One rubber band links a toy car's drive shaft to both axles at 1:1, and the same pulley must serve in all three places. That makes 60,000 a year.

Take the band's middle plane and the shaft's axis as datum:

- Shaft: plain 2 mm steel wire. The pulley goes on by hand and must hold at least 37 N mm, the drive's stall torque.
- Band: about 1.2 mm square as fitted, pulling with about 2 N. It must stay on.
- Inward: the axle's bearing face is 4.5 mm away. The pulley locates the axle there with 0.3 mm of play.
- Outward: a wheel's hub lies against the pulley, 2.8 mm from the datum.
- Above: the deck's underside is 9.5 mm from the axis.
- Runs dry against wood at 226 rpm.

The hub rubs on wood without oil, and 60,000 a year justify a mould, so the pulley is moulded in acetal.

At 16.8 mm across, it clears the deck by 1.1 mm. The groove is 1.2 mm deep, so the band lies level with the rim. It widens from 1.4 to 2.2 mm, and two slides in the mould form it.

The hub runs from 4.2 mm inward to 2.8 mm outward. Its ends set the 0.3 mm play and meet the wheel, so no washers are needed.

The bore guides the shaft at 2.05 mm and grips it only over the last 2 mm, at 1.95 mm. A short land can be pushed on by hand; it should hold 40 N mm or more, to be tested.

Both faces are dished, leaving a 1.2 mm web and about 1 mm under the groove. Even walls keep the rim from sinking.

The part in CadQuery (millimetres):

```python
"""Pulley. z = 0 is the middle of the groove; the deeply dished face is +z."""

import cadquery as cq

GUIDE_BORE = 2.05
GEAR_BORE = 1.95  # the land in acetal
LAND_L = 2
BORE_CHAMFER = 0.3
HUB_FILLET = 0.4
PULLEY_D = 16.8
PULLEY_W = 4
GROOVE_D = 14.4
GROOVE_FLOOR_W, GROOVE_MOUTH_W = 1.4, 2.2
PULLEY_RECESS_D, PULLEY_RECESS, PULLEY_BACK_RECESS = 12.3, 2.1, 0.7
PULLEY_HUB_D = 4.4
PULLEY_HUB_IN, PULLEY_HUB_OUT = 4.2, 2.8


def press_bore(start, end, land_d=GEAR_BORE, land_l=LAND_L, mouth=BORE_CHAMFER):
    """The bore for a 2 mm shaft, which enters at start: a lead-in, the guide, and at the far end the land that grips."""
    guide, land, grip = GUIDE_BORE / 2, land_d / 2, end - land_l
    return (
        cq.Workplane("XZ")
        .polyline([(0, start), (guide + mouth, start), (guide, start + mouth), (guide, grip - BORE_CHAMFER),
                   (land, grip), (land, end), (0, end)])
        .close()
        .revolve(360, (0, 0), (0, 1))
    )


boss, rim, dish, groove, w = PULLEY_HUB_D / 2, PULLEY_D / 2, PULLEY_RECESS_D / 2, GROOVE_D / 2, PULLEY_W / 2
web, back = w - PULLEY_RECESS, PULLEY_BACK_RECESS - w

section = (
    cq.Sketch()
    .polygon([(0, -PULLEY_HUB_IN), (boss, -PULLEY_HUB_IN), (boss, back), (dish - 0.1, back), (dish, -w), (rim, -w),
              (rim, -GROOVE_MOUTH_W / 2), (groove, -GROOVE_FLOOR_W / 2), (groove, GROOVE_FLOOR_W / 2), (rim, GROOVE_MOUTH_W / 2),
              (rim, w), (dish, w), (dish - 0.1, web), (boss, web), (boss - 0.1, PULLEY_HUB_OUT), (0, PULLEY_HUB_OUT),
              (0, -PULLEY_HUB_IN)])
    # the four corners of the web
    .vertices(cq.selectors.BoxSelector((boss - 0.05, back - 0.05, -1), (dish, web + 0.05, 1)))
    .fillet(HUB_FILLET)
    .reset()
    # the floor of the groove
    .vertices(cq.selectors.BoxSelector((groove - 0.1, -GROOVE_MOUTH_W / 2, -1), (groove + 0.1, GROOVE_MOUTH_W / 2, 1)))
    .fillet(0.2)
    .reset()
)

pulley = (
    cq.Workplane("XZ")
    .placeSketch(section)
    .revolve(360, (0, 0), (0, 1))
    .cut(press_bore(-PULLEY_HUB_IN, PULLEY_HUB_OUT))
)

result = pulley
```
